Operators look through a closed clear door to see whether an air-driven valve is open, and this tip on the valve's rod has to tell them. The rod is 9.9 mm thick, with an M4 thread 7 mm deep in its end, and slides in a 10 mm hole in a whitish housing. With the valve shut, the rod's end lies 4 mm below the housing's front face; opening moves it 4 mm outward, straight toward the door. The tip should be level with that face when shut, and must pass the 10 mm hole at assembly. It carries no load, and acid vapour may reach it at 15 to 40 °C. With three valves in each of 40 cabinets, 120 are needed a year.

The message is simple: nothing stands out when shut, something does when open. A head 4 mm high fills that depth exactly and then stands 4 mm proud. Red polypropylene shows up against the whitish housing, and as the colour goes right through, vapour and cleaning can't strip it.

From straight ahead, though, the tip can't tell open from shut: its red end shows in both positions, and the 4 mm of movement runs along the line of sight. It has to be read at a slant, where from 45 degrees the 4 mm shows as 2.8 mm. Before the cabinet is used, a label on the door must tell operators to look from the side or from above. The door's designer is asked for it: 150 x 30 mm, centred on the outside, 10 mm below the door's top edge, where it leaves the slanting view free. It should read "Red tip out: open. Red tip level: shut. Look from the side or from above." The door doesn't have it yet, and the model below has only the tip.

The head is 9 mm across, which leaves 0.5 mm all round in the 10 mm hole, so it never rubs and goes through with the rod at assembly. It is so wide for the slanting view. The hole lies in a dish 1.5 mm deep, and from 45 degrees one sees 2 mm of the head's red side when shut and all 4 mm when open. A 6 mm head would already show 3.5 mm when shut, and look almost the same in both positions. Its front edge is rounded by 1 mm.

It is turned from coloured rod in one piece with its M4 stud. The stud reaches 5.5 mm into the 7 mm hole. Its first 1.5 mm is relieved to 3 mm, so that the thread doesn't run into the shoulder and the head sits down flat.

The model, in build123d:

```python
"""Indicator."""

from build123d import *

INDICATOR_D, INDICATOR_H, INDICATOR_STUD = 9, 4, 4  # the head nearly fills its 10 mm hole, which hides half its red side when shut
INDICATOR_STUD_L, INDICATOR_RELIEF_D, INDICATOR_RELIEF_L = 5.5, 3, 1.5
UP = (Align.CENTER, Align.CENTER, Align.MIN)
DOWN = (Align.CENTER, Align.CENTER, Align.MAX)

with BuildPart() as indicator:
    Cylinder(INDICATOR_D / 2, INDICATOR_H, align=UP)
    fillet(indicator.edges().group_by(Axis.Z)[-1], 1)
    Cylinder(INDICATOR_RELIEF_D / 2, INDICATOR_RELIEF_L, align=DOWN)
    with Locations((0, 0, -INDICATOR_RELIEF_L)):
        Cylinder(INDICATOR_STUD / 2, INDICATOR_STUD_L - INDICATOR_RELIEF_L, align=DOWN)
    chamfer(indicator.edges().group_by(Axis.Z)[0], 0.5)

result = indicator.part
```
